- Closes the top of a tilting cage for a 100 g action camera, and carries the inertial sensor that steadies it. The sensor must not shift or rattle.
- Datum: the right wall's inner face, at the middle of the cage's depth.
- Two side walls, 4 mm thick and 12 mm wide, have inner faces 63 mm apart. Each has M2.5 threads 3.4 mm ahead of and behind its middle, and a 2 mm dowel between them that stands up from its end.
- Sensor board: 19 mm deep, 28 mm wide, 1 mm thick, centred 41.5 mm left of the datum. M2.5 x 6 screws sit 10 mm to each side of its centre. Sockets 3 mm high hang under its middle, up to 3.5 mm to each side of the centre.
- The sensor's cable leaves its socket forward, 3.1 mm ahead of the board's centre, and goes down into the cage; no screw may reach the camera.
- 1,500 cages a year.

The sensor board's sockets hang underneath, so the board needs raised seats with a gap between them. Two pads 3.6 mm high leave a channel 12.5 mm wide, with 0.6 mm left under the sockets. They are milled in one piece with the roof, so the sensor is fixed directly to the cage. The threads run through pad and roof, 6.1 mm in all; the screws use 5 mm and stay clear of the camera.

The roof is a 2.5 mm 6061 plate, 72.4 x 20 mm, narrowed at the ends to suit the walls. Rebates 0.6 mm deep seat the walls, and their shoulders hold them 63 mm apart. The dowels enter slots of 2.4 x 2.04 mm that run across the cage: close fore and aft, free sideways, so they do not fight the shoulders.

A 4.5 x 9 mm opening under the board lets the cable down. A 10 x 17 mm window lightens the other half.

CAD program (build123d, mm):

```python
"""Cage roof, its underside on z = 0. x points aft, y to the right; the datum on the right wall's inner face is at x = 0, y = 19.5."""

from math import radians, sin, tan
from build123d import *

CLEAR = {2: 2.4, 2.5: 2.9, 3: 3.4}
DOWEL_SLOT = (2.4, 2.04)  # length across the cage, and width, of the slot that takes a wall's dowel
CAGE_DEPTH = 20
LID_T = 2.5
WALL_T = 4
WALL_W = 12
CAGE_SCREW_X = 3.4
RIGHT_WALL, LEFT_WALL = 19.5, -43.5  # inner faces
LID_REBATE = 0.6
CAGE_DOWELS = [(0, RIGHT_WALL + WALL_T / 2), (0, LEFT_WALL - WALL_T / 2)]
CAGE_SCREWS = [(x, y) for _, y in CAGE_DOWELS for x in (CAGE_SCREW_X, -CAGE_SCREW_X)]
LID_OVERHANG, LID_WINDOW_W = 0.7, 10
ROOF_WINDOW = (7, 17)
SENSOR_Y = -22
SENSOR_SCREWS = 10
SENSOR_BOSS_H = 3.6
SENSOR_BOSS = 8
SENSOR_CHANNEL, SENSOR_WAY = 12.5, (-6, 4.5, 9)  # way through the roof: x, length, width


def rounded(corners):
    """A flat face from corners (x, y, radius)."""
    spots = [Vector(x, y) for x, y, _ in corners]
    runs = []
    for k, (_, _, r) in enumerate(corners):
        p = spots[k]
        a, b = (spots[k - 1] - p).normalized(), (spots[(k + 1) % len(spots)] - p).normalized()
        half = radians(a.get_angle(b)) / 2
        runs.append((p + a * (r / tan(half)), p + (a + b).normalized() * (r / sin(half) - r), p + b * (r / tan(half)), r))
    edges = []
    for (start, middle, end, r), following in zip(runs, runs[1:] + runs[:1]):
        if r:
            edges.append(Edge.make_three_point_arc(start, middle, end))
        if (following[0] - end).length > 1e-6:
            edges.append(Edge.make_line(end, following[0]))
    face = Face(Wire(edges))
    return face if face.normal_at().Z > 0 else -face


def cage_lid():
    """The outline of the cage's roof and floor."""
    right, left = RIGHT_WALL + WALL_T + LID_OVERHANG, LEFT_WALL - WALL_T - LID_OVERHANG
    edge, narrow = CAGE_DEPTH / 2, WALL_W / 2 + 0.5
    half = [(narrow, left, 2), (edge, left + 8, 6), (edge, right - 8, 6), (narrow, right, 2)]
    return rounded(half + [(-x, y, r) for x, y, r in reversed(half)])


def lid_rebates():
    """Where the walls stand on roof and floor."""
    with BuildSketch() as rebates:
        for y, side in ((RIGHT_WALL, 1), (LEFT_WALL, -1)):
            with Locations((0, y + side * WALL_T)):
                Rectangle(CAGE_DEPTH, 2 * WALL_T)
    return rebates.sketch


def lid_dowel_slots():
    with BuildSketch() as slots:
        with Locations(*CAGE_DOWELS):
            SlotOverall(*DOWEL_SLOT, rotation=90)
    return slots.sketch


SENSOR_HOLES = [(0, SENSOR_Y + side * SENSOR_SCREWS) for side in (1, -1)]
PAD_HALF = SENSOR_CHANNEL / 2 + SENSOR_BOSS

with BuildPart() as pads:  # two of them carry the sensor board, and slope down to the roof
    with BuildSketch():
        with GridLocations(1, SENSOR_CHANNEL + SENSOR_BOSS + SENSOR_BOSS_H, 1, 2):
            RectangleRounded(CAGE_DEPTH, SENSOR_BOSS + SENSOR_BOSS_H, 1.5)
    extrude(amount=SENSOR_BOSS_H)
    with BuildSketch(Plane.YZ):
        Trapezoid(2 * (PAD_HALF + SENSOR_BOSS_H), SENSOR_BOSS_H, 45, align=(Align.CENTER, Align.MIN))
    extrude(amount=CAGE_DEPTH, both=True, mode=Mode.INTERSECT)
with BuildPart() as roof:
    extrude(cage_lid(), LID_T)
    with Locations((0, SENSOR_Y, LID_T)):
        add(pads.part)
    extrude(lid_rebates(), LID_REBATE, mode=Mode.SUBTRACT)
    with BuildSketch():
        with Locations((0, ROOF_WINDOW[0])):
            RectangleRounded(LID_WINDOW_W, ROOF_WINDOW[1], 4)
        with Locations((SENSOR_WAY[0], SENSOR_Y)):
            RectangleRounded(*SENSOR_WAY[1:], 2)
    extrude(amount=LID_T, mode=Mode.SUBTRACT)
    with Locations(*CAGE_SCREWS):
        Hole(CLEAR[2.5] / 2)
    extrude(lid_dowel_slots(), LID_T, mode=Mode.SUBTRACT)
    with Locations(*SENSOR_HOLES):
        Hole(2.5 / 2)

result = roof.part
```
